The sloping front cover of a benchtop instrument needs posts beneath it, so that a leaning hand doesn't bend it. Each post stands on a steel pan; 600 are needed a year.
- The cover is 4 mm ABS. Its underside slopes at 25°, rising to the rear, and lies 19.8 mm above the pan on the post's axis.
- The pan is flat, 1.5 mm thick, with a 3.4 mm hole on the axis that is reached from below.
- The post stays with the cover when the cover is lifted off.
- Nothing may show on the cover's upper face.
- Load: 100 N downward, all of it on one post at worst.
- Room around the axis: 34 mm across, 26 mm front to back.
- Dry laboratory air.

A post that must stay on an ABS cover without a visible fastener is best bonded, so I make it of ABS too. Square bar, 20 x 20 mm, is sawn to length with one end at 25°. That end gives 20 x 22 mm of glue area and seats flat under the slope. The height is 19.8 mm on the axis, about 15 at the front and 24.5 at the rear.

The load is no problem: 100 N on 400 mm² is 0.25 MPa.

From below, a 2.4 mm pilot hole runs 11 mm deep for a 2.9 x 9.5 thread-forming screw. After 1.5 mm of pan the screw enters 8 mm, so its tip has 3 mm to spare, and the lowest edge of the slope is still above the hole's end. No insert is needed. The hole is drilled in a jig, to lie on the post's axis. It must also meet the pan's hole when the cover comes down, and there the 2.9 mm screw has only 0.25 mm of play each way. So the posts are first screwed to the pan; then the cover is lowered into its place on their glued ends, and the screws stay in until the glue has set.

The model, in CadQuery:

```python
"""Apron block."""

import math
import cadquery as cq

PILOT_D = 2.4
BASE_T = 1.5
APRON_BLOCK, APRON_BLOCKS = 20, [(x, -225) for x in (-235, -10, 115, 235)]
DECK_Z = 156
WALL = 4
SHELL_LOW = 110
SHELL_TOP = DECK_Z + WALL
CREASE_Y, APRON_SLOPE = -173, 25


def tan(degrees):
    return math.tan(math.radians(degrees))


def cos(degrees):
    return math.cos(math.radians(degrees))


APRON_BLOCK_H = SHELL_TOP - WALL / cos(APRON_SLOPE) + (APRON_BLOCKS[0][1] - CREASE_Y) * tan(APRON_SLOPE) - SHELL_LOW - BASE_T

half = APRON_BLOCK / 2
rise = half * tan(APRON_SLOPE)

post = (
    cq.Workplane("YZ")
    .polyline([(-half, 0), (half, 0), (half, APRON_BLOCK_H + rise), (-half, APRON_BLOCK_H - rise)])
    .close()
    .extrude(half, both=True)
    .cut(cq.Workplane("XY").circle(PILOT_D / 2).extrude(11))
)

result = post
```
